Background: one horizontal cylinder shuts both halves of a clamshell grab. It acts on levers welded to each half's torque tube, and the levers must also make the halves turn equally.

From the half's pivot, bucket shut:
- The other half's pivot is 208 mm away. Each half swings 70 degrees.
- The opposite lever will be cut to match this one.
- The cylinder pin sits at 114 mm radius, 54 degrees above the outward horizontal. It is a 35 mm stub with a 75 mm flange on the lever's outer face, a 3 mm root radius, and three M8 screws on a 56 mm circle.
- The tube is 114.3 mm in diameter, its axis 10 mm toward the other half and 18 mm down. A 10 mm dowel stands 9 mm out of its crown.
- Loads: 40.4 kN at the pin. If one half jams, up to 88.6 kN between the levers.
- Mud and grit; 400 a year.

The jammed case governs. With module 12 teeth in 31.75 mm plate, the root sees 6 × 88,600 × 20 / (31.75 × 22.3²) = 673 MPa. Structural steel would yield, so the lever is wear steel, profile cut and then milled on the flanks.

At 104 mm pitch radius one pitch is 20.8 degrees. The 70 degree swing uses 3.4 pitches, so five teeth cover it. Round roots leave 4 mm under the opposite tips for dirt, and 0.8 mm of backlash absorbs welding error.

A saddle wraps 280 degrees of the tube, which carries the weld past the tube's most stressed fibres. A 12 mm deep notch in the inner face slides over the dowel and both stops and clocks the lever. Two 8.5 mm holes hold it during milling.

The pin's eye has a 38 mm radius boss, which backs the whole flange. A 3 mm chamfer clears the pin's root radius.

The part in build123d (millimetres):

```python
"""Tooth lever."""

from math import acos, cos, degrees, pi, radians, sin, tan
from build123d import *

def polar(r, angle, about=(0, 0)):
    return about[0] + r * cos(radians(angle)), about[1] + r * sin(radians(angle))


PIVOT_X = 104
T_1_1_4 = 31.75
TUBE_D = 114.3
TUBE_AT = (-10, -18)
DOWEL_D = 10
DOWEL_L = 18
DOWEL_DEPTH = 9
DOWEL_PLAY = 0.2
TRUNNION_BEARING = (35, 55, 25, 20, 47)
LEVER_T = T_1_1_4
ROOT_FILLET = 3
TRUNNION_D = TRUNNION_BEARING[0]
TRUNNION_SCREW = 8
TRUNNION_CORE = 6.8
TRUNNION_THREAD = 21
TRUNNION_SCREWS = [polar(28, a) for a in (30, 150, 270)]
LEVER_R, LEVER_ANGLE, LEVER_BOSS_R = 114, 54, 38  # the cylinder keeps an arm of 92 mm when the lips meet
LEVER_EYE, LEVER_CROWN, LEVER_NAPE, NAPE_R = polar(LEVER_R, LEVER_ANGLE), (-22, 160), 78, 10
SADDLE_PLAY, HORN_R, HORN_DROP = 0.6, 70, 44  # the saddle wraps 280 degrees, so its welds run on past the tube's most stressed fibres
MODULE, PRESSURE_ANGLE, BACKLASH, SECTOR_TEETH = 12, 25, 0.8, 5  # milled flanks; one pair of sectors alone bears the cylinder if a shell is blocked
FLANK_FROM, ROOT_R = 96, 88  # round roots, with 4 mm of room for dirt
LEVER_HOLE, LEVER_HOLES = 8.5, [polar(66, 125), (50, 30)]  # for the screws that hold it while it is milled
NOTCH_DEPTH = 12  # the lever slides on until the floor of its notch meets the dowel


def dowel_notch():
    with BuildSketch(mode=Mode.PRIVATE) as outline, Locations((TUBE_AT[0], TUBE_AT[1] + TUBE_D / 2)):
        SlotCenterToCenter(2 * (DOWEL_L - DOWEL_DEPTH), DOWEL_D + DOWEL_PLAY, rotation=90)
    return outline.sketch


def circles(part, d):
    return part.edges().filter_by(GeomType.CIRCLE).filter_by(lambda edge: abs(2 * edge.radius - d) < 0.001)


first_tooth = 0

pitch, base_r, tip_r = degrees(pi * MODULE / PIVOT_X), PIVOT_X * cos(radians(PRESSURE_ANGLE)), PIVOT_X + MODULE

def half_tooth(r):
    involute = lambda a: tan(a) - a
    return pitch / 4 + degrees(involute(radians(PRESSURE_ANGLE)) - involute(acos(base_r / r)) - BACKLASH / 4 / PIVOT_X)

def flank(middle, side, r):
    return polar(r, middle + side * half_tooth(r))

middles = [180 + (first_tooth - k) * pitch for k in range(SECTOR_TEETH)]
horn_angle = degrees(acos(HORN_DROP / HORN_R))
with BuildPart() as plate:
    with BuildSketch() as outline:
        with BuildLine():
            for middle in middles:
                for side in (-1, 1):
                    for low, high in ((FLANK_FROM, PIVOT_X), (PIVOT_X, tip_r)):
                        ThreePointArc(*[flank(middle, side, r) for r in (low, (low + high) / 2, high)])
                Line(flank(middle, -1, tip_r), flank(middle, 1, tip_r))
            for before, after in zip(middles, middles[1:]):
                ThreePointArc(flank(before, -1, FLANK_FROM), polar(ROOT_R, (before + after) / 2), flank(after, 1, FLANK_FROM))
            heel, nape = [TangentArc(polar(ROOT_R, middle + side * pitch / 2), flank(middle, side, FLANK_FROM), tangent=polar(1, middle + side * (pitch / 2 - 90)))
                          for middle, side in ((middles[0], 1), (middles[-1], -1))]
            boss = CenterArc(LEVER_EYE, LEVER_BOSS_R, *LEVER_CROWN)
            horn = CenterArc(TUBE_AT, HORN_R, horn_angle - 90, 90 - horn_angle + LEVER_CROWN[0])
            Polyline(heel @ 0, polar(HORN_R, 270 - horn_angle, TUBE_AT), horn @ 0)
            Line(horn @ 1, boss @ 0)
            Polyline(boss @ 1, polar(ROOT_R, LEVER_NAPE), nape @ 0)
        make_face()
        fillet(outline.vertices().sort_by_distance(polar(ROOT_R, LEVER_NAPE))[0], NAPE_R)
        with Locations((TUBE_AT[0], TUBE_AT[1] - SADDLE_PLAY / 2)):  # it rests on the tube's crown
            Circle((TUBE_D + SADDLE_PLAY) / 2, mode=Mode.SUBTRACT)
    extrude(amount=LEVER_T, dir=(0, 0, 1))
    extrude(dowel_notch(), NOTCH_DEPTH, dir=(0, 0, 1), mode=Mode.SUBTRACT)
    with Locations(*LEVER_HOLES):
        Hole(LEVER_HOLE / 2)
    with Locations((*LEVER_EYE, LEVER_T)):
        Hole(TRUNNION_D / 2)
        with Locations(*TRUNNION_SCREWS):
            Hole(TRUNNION_SCREW / 2, TRUNNION_THREAD)
            Hole(TRUNNION_CORE / 2)
    chamfer(circles(plate, TRUNNION_D).group_by(Axis.Z)[-1], ROOT_FILLET)

result = plate.part
```
